We need a removable cover for a box of pneumatic valves. The box measures 370 x 360 mm outside, with 1.5 mm walls 130 mm high; all heights are from the underside of its floor.

The tallest valve reaches 119.5 mm. In each of the two walls that stand 370 mm apart there are two pilot holes for 4.2 mm tapping screws, 240 mm apart about the middle and 115.5 mm high. Hose grommets lower down in the walls reach up to 59 mm and must stay uncovered.

The box is indoors in some dust, with no spray, and gets opened for every pressure setting. Make 300 a year.

A shallow folded tray does this without welding. It is laser-cut from 1.5 mm DC01, folded and painted.

Inside, it clears the box by 0.25 mm a side, so it measures 373.5 x 363.5 mm. The rim is 28 mm deep: it covers the screw holes and ends at 104.5 mm, far above the grommets. The screw holes lie 17 mm below the top face, which holds the lid 1 mm clear of the box's edge, so the edge never stops the holes from lining up. They are 4.8 mm for the 4.2 mm screws.

The walls stop 4.5 mm short of each corner. That lets all four fold freely, but leaves small gaps, which an indoor box can accept where spray could not.

CAD program (FreeCAD, mm):

```python
"""Valve box lid, drawn upside down: z = 0 is its top face, 132.5 mm above the underside of the box's floor, and the rim points up."""

import math
import FreeCAD as App
import Part
from FreeCAD import Vector

SHEET, BEND_R = 1.5, 1.5
TRAY_W = 370
TRAY_L = 360
LID_H, LID_PLAY, LID_SCREW_Y, LID_SCREW_Z, RELIEF = 28, 0.25, 120, 17, 1.5
LID_W = TRAY_W + 2 * (SHEET + LID_PLAY)
LID_L = TRAY_L + 2 * (SHEET + LID_PLAY)
LID_SCREW_D = 4.8
X, Y, Z = Vector(1, 0, 0), Vector(0, 1, 0), Vector(0, 0, 1)


def folded(span, height, thickness=SHEET, radius=BEND_R):
    """The section of a strip with both ends bent up, in the XZ plane; span and height are over its outside."""
    outside = radius + thickness
    x = span / 2
    c = x - outside
    k = math.sqrt(0.5)

    def line(x1, z1, x2, z2):
        return Part.LineSegment(Vector(x1, 0, z1), Vector(x2, 0, z2)).toShape()

    def bend(side, r):
        """A quarter circle from the wall to the floor."""
        return Part.Arc(
            Vector(side * (c + r), 0, outside),
            Vector(side * (c + r * k), 0, outside - r * k),
            Vector(side * c, 0, outside - r),
        ).toShape()

    edges = [
        line(x, height, x, outside),
        bend(1, outside),
        line(c, 0, -c, 0),
        bend(-1, outside),
        line(-x, outside, -x, height),
        line(-x, height, -x + thickness, height),
        line(-x + thickness, height, -x + thickness, outside),
        bend(-1, radius),
        line(-c, thickness, c, thickness),
        bend(1, radius),
        line(x - thickness, outside, x - thickness, height),
        line(x - thickness, height, x, height),
    ]
    return Part.Face(Part.Wire(edges))


short = BEND_R + SHEET + RELIEF
strips = []
for span, run, angle in ((LID_W, LID_L, 0), (LID_L, LID_W, 90)):
    length = run - 2 * short
    section = folded(span, LID_H).translated(Y * (-length / 2))
    strips.append(section.extrude(Y * length).rotated(Vector(0, 0, 0), Z, angle))
part = strips[0].fuse(strips[1]).removeSplitter()

# each screw line runs through both side walls
for s in (-1, 1):
    mouth = Vector(-LID_W / 2 - 1, s * LID_SCREW_Y, LID_SCREW_Z)
    part = part.cut(Part.makeCylinder(LID_SCREW_D / 2, LID_W + 2, mouth, X))

result = part
Part.show(result)
```
